Inside a sprayer's cabinet, a timer, a relay and mains terminals need a carrier on the left wall, beside a container that gets lifted out and may drip.

Coordinates in mm: x from the wall's inner face, y from the cabinet's front, z from the ground.
- Two M3 screws come through the wall at y = 100, z = 380 and 480. Their far side can't be reached.
- Two 35 mm rails at z = 356 and 460 and a terminal block at z = 290 face the front, their backs at y = 115. Each has two M3 screws, at x = 7 and 43.
- The plug-in sockets are 29 wide. Mains wires 2.2 thick must run past them on both sides, shielded from the container.
- Room: x up to 55, z from 262 to 515.
- The devices weigh about 0.25 kg and are plugged in by hand.
- It is fitted through the front after painting, and earthed. Ten a year.

The panel needs a face for the devices, a side to screw to the wall and a shield toward the container. One channel gives all three, so it is a single piece of 1.2 mm steel, laser cut, folded twice and powder coated.

It is 50 mm wide. Inside, 47.6 mm remain, which leaves 9.3 mm on each side of a 29 mm socket for the wires. The flanges are 30 mm deep. The left one lies on the wall and reaches past the screws at y = 100; the right one stands between the wires and any drips. Both stiffen the face against the push of plugging in a relay.

The channel runs from z = 272 to 500, past the terminals below and the upper rail above. All eight fixing holes are 4.2 mm, for pressed-in M3 nuts. The devices' screws then go in from the front and the other two from outside the wall, and the panel comes out again without loose nuts behind it.

Wall and screws can't earth the panel, since the powder coat insulates it from both. So an M4 x 8 earth stud is welded to the back of the face at x = 25, z = 488, out of the sockets' way. Its thread and its 9 mm flange are masked before the panel is coated. It takes a lead to the cabinet's earth, which is put on the stud before the panel goes in, while the back can still be reached.

CAD program (build123d, mm):

```python
"""Control panel. A channel whose right flange keeps drips off the terminals. Its heights count from the ground; x = 0 is the middle of its width, 25 from the wall, and y = 0 the front of its face, 115 from the cabinet's front."""

from build123d import *

SHEET = 1.2
CLINCH = {3: (4.2, 6.3, 1.5), 4: (5.4, 7.9, 2.0), 5: (6.4, 8.7, 2.0)}  # self-clinching nuts: hole, body, height
DEPTH = 200
MIDDLE_Y = DEPTH / 2
PANEL_W, PANEL_LIP, PANEL_Y, PANEL_Z = 50, 30, 115, (272, 500)
PANEL_SCREW_Y = MIDDLE_Y
PANEL_SCREW_Z = (380, 480)
PANEL_EARTH_Z = 488
EARTH_STUD = (9, 0.8), (4, 8)  # M4 weld stud: diameter and height of its flange and of its thread, from the sheet
RAIL_Z = (356, 460)
RAIL_SCREW_PITCH = 36
TERMINAL_Z = 290
CUT = Mode.SUBTRACT


def pair(centre, pitch):
    return centre - pitch / 2, centre + pitch / 2


PANEL_HOLES = [(x, z) for z in (*RAIL_Z, TERMINAL_Z) for x in pair(0, RAIL_SCREW_PITCH)]


def folded(*points, t=SHEET):
    """The section of a folded sheet; the points run anticlockwise along its outer face."""
    with BuildSketch() as section:
        with BuildLine():
            FilletPolyline(*points, radius=2 * t)
            offset(amount=t, side=Side.LEFT)
        make_face()
    return section.sketch


def circles(plane, d, centres):
    with BuildSketch(plane) as holes:
        with Locations(*centres):
            Circle(d / 2)
    return holes.sketch


x = PANEL_W / 2
with BuildPart() as panel:
    section = folded((x, SHEET - PANEL_LIP), (x, SHEET), (-x, SHEET), (-x, SHEET - PANEL_LIP))
    extrude(Plane.XY.offset(PANEL_Z[0]) * section, amount=PANEL_Z[1] - PANEL_Z[0], dir=(0, 0, 1))
    extrude(circles(Plane.XZ, CLINCH[3][0], PANEL_HOLES), amount=-SHEET, mode=CUT)
    extrude(circles(Plane.YZ.offset(-x), CLINCH[3][0], [(PANEL_SCREW_Y - PANEL_Y, z) for z in PANEL_SCREW_Z]), amount=SHEET, mode=CUT)
    for d, height in EARTH_STUD:  # welded to the back of the face, and masked from the coat
        extrude(circles(Plane.XZ.offset(-SHEET), d, [(0, PANEL_EARTH_Z)]), amount=-height)

result = panel.part
```
